- Platform of a roller base, on which an incubator stands on its four feet.
- Datum: x from the middle, y forward from the cabinet's rear face, z from the surface under the feet.
- Feet: pads 32 mm across and 8 mm high, at x ±358, y 47 and 508. The loaded machine is 142 kg; when it rocks on two feet, each carries 71 kg or 700 N.
- Two clamps hold the front feet. They lie against the deck's sides at x ±392 and need M5 threads at y 490 and 526, z −17.
- Until those are tight, no rear foot may slide off backward.
- Two castor beams are joined underneath. Their lands lie at y 75 to 94 and y 492 to 511, over x ±370. The front beam reaches y 592.
- Castor wheels swivel freely below z −34.
- Room: 900 mm wide, 800 mm deep.
- Yearly number: 2,000.

The deck has to carry four feet of up to 700 N each and pass the load to two beams. I make it from one 2 mm galvanised sheet, punched and folded. The beams are spot welded underneath, and everything is powder coated together.

The sides and the front are folded down by 28 mm, which stiffens the edges. The side folds also give the clamps a face at x ±392. Their M5 nuts sit 17 mm down, with 11 mm of sheet from the hole's centre to the lower edge. A skirt of 28 mm still clears the wheels by 6 mm.

The rear edge is folded up instead. The rear feet stand 37 mm ahead of this wall, and their 8 mm pads can't climb 28 mm.

At the front the deck reaches y 598, so that its skirt hangs in front of the beam. The inside radius is 2 mm, one thickness, and the corners are left open for folding.

The model, in CadQuery:

```python
"""Deck. Here z is measured from the floor: the surface under the feet, the brief's z = 0, lies at z = 72."""

import cadquery as cq

BLIND_NUT = {3: (4.2, 6.3, 9.6, 5.3), 4: (5.4, 7.9, 11.2, 7.1), 5: (6.4, 8.7, 11.2, 7.1)}  # by thread: hole, body, length, depth of thread
FOOT_Y = (47, 508)
DECK, DECK_T, DECK_HALF, DECK_Y, SKIRT = 72, 2, 392, (-6, 598), 28
CLAMP_Z, CLAMP_PITCH = 55, 36

CLAMP_SCREWS = [(FOOT_Y[1] + s * CLAMP_PITCH / 2, CLAMP_Z) for s in (-1, 1)]

(rear, front), half, gap = DECK_Y, DECK_HALF, 2 * DECK_T + 0.5
t = DECK_T
low, high = DECK - SKIRT, DECK + SKIRT

# Folded sheet; the inside radius is one thickness.
sides = (
    cq.Workplane("XZ", origin=(0, front - gap, 0))
    .moveTo(half, low)
    .lineTo(half, DECK - 2 * t)
    .tangentArcPoint((half - 2 * t, DECK), relative=False)
    .lineTo(2 * t - half, DECK)
    .tangentArcPoint((-half, DECK - 2 * t), relative=False)
    .lineTo(-half, low)
    .lineTo(t - half, low)
    .lineTo(t - half, DECK - 2 * t)
    .tangentArcPoint((2 * t - half, DECK - t), relative=False)
    .lineTo(half - 2 * t, DECK - t)
    .tangentArcPoint((half - t, DECK - 2 * t), relative=False)
    .lineTo(half - t, low)
    .close()
    .extrude(front - gap - (rear + t + 0.5))
)

ends = (
    cq.Workplane("YZ", origin=(gap - half, 0, 0))
    .moveTo(front, low)
    .lineTo(front, DECK - 2 * t)
    .tangentArcPoint((front - 2 * t, DECK), relative=False)
    .lineTo(rear + t, DECK)
    .tangentArcPoint((rear, DECK + t), relative=False)
    .lineTo(rear, high)
    .lineTo(rear - t, high)
    .lineTo(rear - t, DECK + t)
    .tangentArcPoint((rear + t, DECK - t), relative=False)
    .lineTo(front - 2 * t, DECK - t)
    .tangentArcPoint((front - t, DECK - 2 * t), relative=False)
    .lineTo(front - t, low)
    .close()
    .extrude(2 * (half - gap))
)

hole = cq.Workplane("XZ", origin=(0, rear, 0)).moveTo(291, DECK + 14).circle(8 / 2).extrude(t)
corners = (
    cq.Workplane("XZ", origin=(0, rear, 0))
    .pushPoints([(s * (half - gap), high) for s in (-1, 1)])
    .polygon(4, 2 * 7)
    .extrude(t)
)
nut_holes = (
    cq.Workplane("YZ")
    .pushPoints(CLAMP_SCREWS)
    .circle(BLIND_NUT[5][0] / 2)
    .extrude(half, both=True)
)

result = sides.union(ends).cut(hole).cut(corners).cut(nut_holes)
```
